A ball screw hangs into the deep bore of a press ram and turns at up to 960 rpm, and its free end needs something that stops it from whipping against the bore. The screw ends in a 32 mm shoulder and, below it, a 20 mm spigot 14.5 mm long with an M8 thread in its end; the bore is 36 mm across, may run 0.1 mm off the screw's axis, and its floor comes no nearer than 33 mm below the shoulder. The ram slides over the screw's end at 160 mm/s, so the air trapped below must get past even when grease fills narrow gaps; 150 a year.

This is a bumper and not a bearing: it should touch only when the screw whips. It is turned to 35.6 mm, which leaves 0.2 mm all round. The bore may use up 0.1 mm of that, so in normal running the two still stay apart. When they do touch, bronze rubs on the steel bore without seizing.

The seat is 15 mm deep for a 14.5 mm spigot. The bush therefore closes on the screw's shoulder when its M8 screw is tightened, and sits square. With 20 mm of length and the screw's head below, it stays clear of the floor. Both ends are chamfered, so the bush finds its way into the bore.

A flat on one side opens about 14 mm² for the air. The ram displaces 1,018 x 160 = 163,000 mm³/s, which passes there at some 11 m/s, too slow to build up pressure.

The model, in build123d:

```python
"""Steady bush. Limits the whip of the screw's free end, with more play than the ram's bore runs out; a flat lets the air by."""

from build123d import *

UP = Rot(0, 0, 0)
RIGHT = Rot(90, 90, 0)
CLEAR = {3: 3.4, 4: 4.5, 5: 5.5, 6: 6.6, 8: 9, 10: 11, 12: 13.5, 16: 18}
ram_bore = 36
steady_flat = 1.5
steady_play = 0.4


def outline(points, plane=Plane.XY):
    """A sketch through corners (u, v) or (u, v, radius)."""
    with BuildSketch(plane) as shape:
        with BuildLine():
            Polyline(*[p[:2] for p in points], close=True)
        make_face()
        for u, v, radius in (p for p in points if len(p) == 3):
            fillet(shape.vertices().sort_by_distance((u, v, 0))[0], radius)
    return shape.sketch


def turned(points, mode=Mode.ADD):
    """Revolves a (diameter, z) outline about z."""
    revolve(outline([(p[0] / 2, *p[1:]) for p in points], Plane.XZ), Axis.Z, mode=mode)


def slab(w, h, z0, z1, r=0, places=(UP,), mode=Mode.ADD):
    with BuildSketch(*[Plane(p).offset(z0) for p in places]) as shape:
        RectangleRounded(w, h, r) if r else Rectangle(w, h)
    extrude(shape.sketch, z1 - z0, mode=mode)


def pocket(places, w, h, depth, r=0):
    slab(w, h, -depth, 0, r, places, Mode.SUBTRACT)


def radial(angle, radius, z):
    """A place that looks outward from the z axis."""
    return Rot(0, 0, angle) * Pos(radius, 0, z) * RIGHT


run = ram_bore - steady_play
with BuildPart() as part:
    turned([(CLEAR[8], -20), (run - 3, -20), (run, -18), (run, -2), (run - 3, 0), (20, 0), (20, -15), (CLEAR[8], -15)])
    pocket([radial(0, ram_bore / 2, -10)], 20, 20, steady_flat)

result = part.part
```
